Both rear casters of a 150 kg loaded robot hang from one support on its floor plate. 200 a year.

Datum: the plate's top, midway between the casters; x aft, y sideways. The casters are at y ±139, with 60 mm square top plates, M6 screws on a 46 mm square, and their mounting face 80 mm up. Their 100 mm wheels reach 58 mm up and sweep 78 mm round the swivel. Two 20 mm square posts stand on the support at y ±185, each held by an M6 screw from below, and carry part of the payload. The 5 mm floor plate has M5 threads at (±60, ±48); nothing may stick out underneath.

Each caster stands with about 260 N. Striking a 10 mm sill at 0.6 m/s, one may give an estimated 1.5 kN.

The swinging wheels leave room for legs only between the casters, so the support is a channel 394 mm long on two legs 124 mm wide. Each caster hangs from an overhanging end, and the sill's blow, not the standing load, sets the section.

I use 4 mm S235, laser cut and bent, feet first. The channel is 82 mm wide inside, enough for the casters' plates. Its side flanges run the full length for stiffness and come down to 62 mm, 4 mm above the wheels. Where flange meets leg the blow turns a corner, so that corner has a 25 mm radius. I estimate about 170 MPa there and 207 at the feet, against a yield of 235; this is to be tested.

The caster screws go into M6 clinch nuts, as 4 mm is thin for a thread that takes shocks. At the feet, M5 x 10 screws on 1 mm washers end flush with the floor plate's underside.

The model, in OpenSCAD:

```openscad
// Caster bracket. A channel across both rear casters, on two legs between them.

$fn = 96;
eps = 0.01;

CLEARANCE = 37;
BASE_T = 5;
BASE_TOP = CLEARANCE + BASE_T;
MID_POST_Y = 185;
CLEAR_5 = 5.5;  // ISO 273 medium
CLEAR_6 = 6.6;
CLINCH_6 = 8.7;  // shank
REAR_CASTER_Y = 139;
REAR_CASTER_HEIGHT = 122;
REAR_CASTER_PITCH = 46;
BRACKET_T = 4;
BRACKET_L = 394;
BRACKET_SPAN = 82;
BRACKET_FLANGE = 18;
BRACKET_LEG = 124;
BRACKET_FOOT = 29;
BRACKET_HOLES = [120, 96];
BRACKET_CORNER = 25;  // between leg and flange, where a caster's blow at a sill turns into the leg
BRACKET_H = REAR_CASTER_HEIGHT - BASE_TOP;

SIDES = [-1, 1];  // left, right

function arc(centre, r, from, to, steps = 24) =
    [for (i = [0:steps]) let (a = from + (to - from) * i / steps) centre + r * [cos(a), sin(a)]];

function reversed(p) = [for (i = [len(p) - 1:-1:0]) p[i]];

// One face of the right half of a hat, at depth d into the sheet from its inside.
function hat_face(s, height, foot, t, r, d) = concat(
    [[0, height + d]],
    arc([s - r, height - r], r + d, 90, 0),
    arc([s + t + r, t + r], r + t - d, 180, 270),
    [[s + foot, d]]
);

// A bridge on two feet; span and height are inside sizes.
module hat(span, height, foot, t, r) {
    s = span / 2;
    for (side = [0, 1])
        mirror([side, 0])
            polygon(concat(
                hat_face(s, height, foot, t, r, 0),
                reversed(hat_face(s, height, foot, t, r, t))
            ));
}

// A hole along z, through the whole bracket.
module hole(d) {
    cylinder(d = d, h = 2 * (BRACKET_H + BRACKET_T + eps), center = true);
}

// The four corners of a hole pattern.
module grid(pitch) {
    for (sx = SIDES, sy = SIDES)
        translate([sx * pitch[0] / 2, sy * pitch[1] / 2])
            children();
}

difference() {
    rotate([90, 0, 0])
        linear_extrude(BRACKET_L, center = true)
            hat(BRACKET_SPAN, BRACKET_H, BRACKET_FOOT, BRACKET_T, BRACKET_T);

    // Only the flanges run on past the legs.
    rotate([90, 0, 90])
        linear_extrude(2 * BRACKET_SPAN, center = true)
            for (side = SIDES)
                translate([side * (BRACKET_LEG + BRACKET_L) / 2, -BRACKET_FLANGE])
                    offset(r = BRACKET_CORNER)
                        offset(delta = -BRACKET_CORNER)
                            square([BRACKET_L, 2 * BRACKET_H], center = true);

    grid(BRACKET_HOLES)
        hole(CLEAR_5);

    for (side = SIDES) {
        translate([0, side * REAR_CASTER_Y])
            grid([REAR_CASTER_PITCH, REAR_CASTER_PITCH])
                hole(CLINCH_6);
        translate([0, side * MID_POST_Y])
            hole(CLEAR_6);
    }
}
```
